This piece holds the steering drive of a rover's right front wheel and joins it to the suspension. Take the steering axis and the tower's lower face as datum. From below comes an aluminium mount, 72 mm across and 23 mm deep, with six M3 screws on a 65 mm circle; its 56 mm gearmotor stands above it. A 78 mm cap sits at 84 mm height on three M3 screws at 34 mm radius. An M12 sensor points down, 53 mm ahead of the axis.

A 30 mm tube crosses the axis line at 33 mm height, running back, 12° inboard and 11.4° upward. It ends 62 mm short of the axis, and two 6 mm cables leave it inboard. A 12 mm hole crosses both its 3 mm walls 104 mm from the axis, level but for 2.4°, with the outboard end higher. A separate outboard half-clamp closes on it with eight M4 bolts, at 64, 84, 104 and 124 mm along the tube and 21 mm above and below. The wheel pushes 250 N up and 200 N sideways, 269 mm below the datum. One a year, in dry dust.

One piece a year with a slanted clamp, a round housing and a sensor boss suits printing; I use PETG, upright. A print isn't true enough to align a drive, so the mount's socket is milled afterwards to 72.1 mm. That leaves about 3 mm of wall inside the 78 mm cylinder.

The sideways push makes 200 × 0.292 = 58 N m at the socket's ledge. If the six M3 inserts took it alone, the worst would see about 600 N. The socket is 0.1 mm wider than the mount, which would have to tilt about 0.3° before the walls took a share. So I count on the inserts alone, and a pull test is due.

The clamp arm is 46 mm wide and 66 mm high. Beyond 48 mm from the axis only its inboard half belongs to this piece, stopping 0.4 mm short of the centre plane, so that the bolts squeeze the tube and not the joint. A printed peg enters the tube's wall and sets its angle. It also carries load, as does its twin in the half-clamp: the sideways push twists the clamp round the tube with 58 N m. Tightened to 0.4 N m, the eight bolts press with about 4 kN, and their friction holds some 24 N m. The pegs take the other 34 N m, about 1.3 kN each, which is 36 MPa against the tube's wall where PETG bears about 50. PETG creeps and the grip fades: with half of it left the pegs are at their limit, and with none they'd see 62 MPa and give way. So the bolts must be retightened to 0.4 N m after the first day and before each outing, and a twist test is due too. An 18 × 20 mm window just before the tube's end lets the cables out inboard.

The part in CadQuery (millimetres):

```python
"""Right front tower."""

import math
import cadquery as cq

WHEEL_R = 103
CORNER_X = 385
FRONT_Y = -438
ROCKER_Y, ROCKER_Z = -108, 370
CLEAR = {3: 3.4, 4: 4.5, 5: 5.5, 6: 6.6}
INSERT_L = {3: 6, 4: 8, 5: 10}  # slim heat-set inserts, for a hole 1 over the thread
MOTOR_BORE = 56.6
NOSE_L = 23
RETAINER_BOLTS = (65, 6, 30)
MOUNT_D = 72
HUB_FACE = 34
FORK_TOP = 155
TOWER_D = 78
TOWER_H = 84
CAP_SCREW_R = 34
TOWER_Z = WHEEL_R + FORK_TOP + HUB_FACE - NOSE_L
TOWER_SOCKET = MOUNT_D + 0.1
SENSOR_R = 53
SENSOR_D = 12
BOSS_FROM = 18
BOSS_TO = 49
KNUCKLE_W, KNUCKLE_H, KNUCKLE_Z, KNUCKLE_NOSE, CLAMP_FROM, CLAMP_GAP = 46, 66, 33, 128, 48, 0.8
KNUCKLE_BOLTS = [(64 + 20 * k, z) for k in range(4) for z in (-21, 21)]
TUBE_D, TUBE_WALL, TUBE_X, TUBE_END, PEG_AT, PEG_D = 30, 3, 315, 62, 104, 12
LAP_GAP = 0.3
X, Z = cq.Vector(1, 0, 0), cq.Vector(0, 0, 1)

TUBE_ROOT = cq.Vector(TUBE_X, ROCKER_Y, ROCKER_Z)
FRONT_LEG = TUBE_ROOT - cq.Vector(CORNER_X, FRONT_Y, TOWER_Z + KNUCKLE_Z)
KNUCKLE = cq.Plane((0, 0, KNUCKLE_Z), FRONT_LEG, FRONT_LEG.cross(Z).cross(FRONT_LEG))
ALONG_KNUCKLE = math.degrees(math.atan2(FRONT_LEG.y, FRONT_LEG.x))  # the front tower has its length along x
FRONT_TUBE = cq.Plane((0, 0, KNUCKLE_Z), FRONT_LEG, FRONT_LEG.cross(X).cross(FRONT_LEG))


def rounded(width, height, radius):
    return cq.Sketch().rect(width, height).vertices().fillet(radius)


def tower_shell():
    boss = (
        cq.Workplane("XY", origin=(0, -SENSOR_R / 2, BOSS_FROM))
        .slot2D(SENSOR_R + 22, 22, 90)  # boss for the homing sensor
        .extrude(BOSS_TO - BOSS_FROM)
    )
    return (
        cq.Workplane("XY")
        .circle(TOWER_D / 2)
        .extrude(TOWER_H)
        .faces("<Z")
        .edges()
        .chamfer(0.6)
        .union(boss)
    )


def tower_room():
    """What is hollow in a tower: the motor's bore, the socket of its mount, and the holes for inserts and sensor."""
    bore = (
        cq.Workplane("XZ")
        .polyline([
            (0, 0),
            (TOWER_SOCKET / 2 + 0.4, 0),
            (TOWER_SOCKET / 2, 0.4),
            (TOWER_SOCKET / 2, NOSE_L),
            (MOTOR_BORE / 2, NOSE_L),
            (MOTOR_BORE / 2, TOWER_H - 0.4),
            (MOTOR_BORE / 2 + 0.4, TOWER_H),
            (0, TOWER_H),
        ])
        .close()
        .revolve(360, (0, 0, 0), (0, 1, 0))
    )
    cap_screws = (
        cq.Workplane("XY", origin=(0, 0, TOWER_H))
        .polarArray(CAP_SCREW_R, 180, 180, 3)
        .circle(2)
        .extrude(-(INSERT_L[3] + 2))
    )
    pcd, count, start = RETAINER_BOLTS
    retainer_screws = (
        cq.Workplane("XY", origin=(0, 0, NOSE_L))
        .polarArray(pcd / 2, 90 - start, 360, count)
        .circle(2)
        .extrude(INSERT_L[3] + 2)
    )
    sensor = cq.Workplane("XY", origin=(0, -SENSOR_R, 0)).circle(SENSOR_D / 2 + 0.2).extrude(TOWER_H)
    return bore.union(cap_screws).union(retainer_screws).union(sensor)


def knuckle():
    """The block that grips the front rocker tube; x runs from the steering axis up the tube."""
    sections = [
        face.outerWire()
        for along, width, height, radius in (
            (0, KNUCKLE_W, KNUCKLE_H, 7),
            (10, 45, 63, 10),
            (21, 42, 53, 14),
            (30, 36, 38, 17),
        )
        for face in rounded(width, height, radius).moved(cq.Location((0, 0, along)))
    ]
    nose = cq.Solid.makeLoft(sections).moved(cq.Plane.named("YZ", (KNUCKLE_NOSE, 0, 0)).location)
    tube_end = cq.Workplane("YZ", origin=(TUBE_END, 0, 0))
    cables = cq.Workplane("XZ", origin=(TUBE_END - 11, 0, 0)).rect(18, 20).extrude(-KNUCKLE_W)
    bolts = cq.Workplane("XZ").pushPoints(KNUCKLE_BOLTS).circle(CLEAR[4] / 2).extrude(KNUCKLE_W, both=True)
    block = (
        cq.Workplane("YZ", origin=(20, 0, 0))
        .placeSketch(rounded(KNUCKLE_W, KNUCKLE_H, 7))
        .extrude(KNUCKLE_NOSE - 20)
        .union(cq.Workplane(obj=nose))
        .cut(tube_end.circle(TUBE_D / 2).extrude(KNUCKLE_NOSE))
        .cut(tube_end.circle(TUBE_D / 2 - TUBE_WALL).extrude(-21))
        .cut(cables)  # the cables leave inboard
        .cut(bolts)
    )
    pegs = (
        cq.Workplane(FRONT_TUBE)
        .pushPoints([(PEG_AT, 0, way * TUBE_D / 2) for way in (-1, 1)])
        .cylinder(2 * TUBE_WALL + 4, PEG_D / 2 - 0.25)
        .edges("%CIRCLE")
        .chamfer(1)
    )
    return cq.Workplane(obj=block.val().moved(KNUCKLE.location)).union(pegs)  # pegs clock the tube


def make_left_front_tower():
    clamp = (
        cq.Workplane(KNUCKLE)
        .moveTo(CLAMP_FROM - LAP_GAP, CLAMP_GAP / 2 - KNUCKLE_W)
        .box(2 * KNUCKLE_NOSE, KNUCKLE_W, 2 * KNUCKLE_H, centered=(False, False, True))
    )
    tower = knuckle().cut(clamp).union(tower_shell()).cut(tower_room())
    return tower.rotate((0, 0, 0), (0, 0, 1), -ALONG_KNUCKLE)


piece = make_left_front_tower()

result = piece.mirror("XZ")
```
